Each of the twelve slots in a servo motor's stator needs an insulating lining between the steel and two copper coils that work at up to 680 V and 140 °C. The slot lies between two parallel-sided teeth, 6.2 mm wide and 30 degrees apart; measured from the shaft's axis along a tooth it runs from 22.8 to 33.6 mm, with 0.7 mm corner radii and a 2.4 mm mouth toward the bore, through which the winding needle works. The steel stack is 116 mm long with a 1.5 mm insulating plate of the same slot shape on each end, after winding a plastic wedge between the lining and the coils shuts each mouth and the slots are filled with resin, and 36,000 linings are needed a year.

The lining has to cover all the steel that a wire can touch and still leave the mouth open for the needle. A constant section does that, so I extrude it in PPSU and cut it to length. PPSU stays stiff well above 140 °C.

The outside follows the slot's own outline, 0.1 mm inside it, and the wall is 0.4 mm all round. That insulates 680 V with a wide margin, but together with the play it takes about 17 of the slot's 96 mm² from the copper. At the bore side the section turns in over both tooth tips and stops at the 2.4 mm mouth, so the tips' faces toward the coils are covered too. The mouth's own sides stay bare, and the wedge keeps the wires off them. These lips also hold the liner in the slot, so it goes in from the end of the stack. At the slot's exact size it can't be counted on to go in, with no play for the extrusion's tolerance of about 0.1 mm or for steps between the stack's sheets. Hence the 0.1 mm on each side: a section that comes out 0.1 mm too wide still has 0.05 mm a side for the steps.

The length is 116 + 2 × 1.5 = 119 mm. It passes through both end plates and leaves no bare steel edge where the plates meet the stack. With its play the liner can slide endwise, so the winding fixture holds its ends flush with the plates until the coils grip it.

The model, in CadQuery:

```python
"""Slot liner."""

import math
import cadquery as cq

STACK_L = 116
SLOTS, TOOTH_W, SLOT_FROM, SLOT_TO, SLOT_MOUTH, SLOT_R = 12, 6.2, 22.8, 33.6, 2.4, 0.7
LINER_T, LINER_PLAY = 0.5, 0.1  # the play in the slot is taken out of the thickness, and leaves a wall of 0.4
INSULATOR_T = 1.5
LINER_L = STACK_L + 2 * INSULATOR_T  # it passes through both insulators
SLOT_HALF = math.pi / SLOTS


def from_tooth(along, across):
    """A point that is measured from the tooth beside it, in the frame of the slot that lies along x."""
    return (along * math.cos(SLOT_HALF) + across * math.sin(SLOT_HALF), across * math.cos(SLOT_HALF) - along * math.sin(SLOT_HALF))


def beside_middle(along, width):
    """How far across from a tooth's centre line a strip of that width begins, which runs down the middle of the slot."""
    return along * math.tan(SLOT_HALF) - width / 2 / math.cos(SLOT_HALF)


def slot_wall(mouth):
    """One side of the slot that lies along x, from a mouth of that width to the middle of its floor."""
    on_tooth = [(SLOT_FROM, beside_middle(SLOT_FROM, mouth)), (SLOT_FROM, TOOTH_W / 2), (SLOT_TO, TOOTH_W / 2), (SLOT_TO, beside_middle(SLOT_TO, 0))]
    return [from_tooth(*corner) for corner in on_tooth]


def slot_corners(mouth):
    wall = slot_wall(mouth)
    return wall + [(x, -y) for x, y in wall[-2::-1]]


def slot_room(inset):
    """The slot without its mouth, smaller by the inset all round, over the length of the liner."""
    return (
        cq.Workplane("XY")
        .polyline(slot_corners(0)[:-1])
        .close()
        .offset2D(-inset, "intersection")
        .extrude(LINER_L)
        .edges("|Z")
        .filter(lambda e: abs(e.Center().y) > 0.01 or e.Center().x > SLOT_TO)
        .fillet(SLOT_R - inset)
    )


def make_slot_liner():
    mouth = cq.Workplane("XY").box(SLOT_FROM + 3, SLOT_MOUTH, LINER_L, centered=(False, True, False))
    return (
        slot_room(LINER_PLAY)  # so that it slides in from the end of the stack
        .cut(slot_room(LINER_T))
        .cut(mouth)
    )


result = make_slot_liner()
```
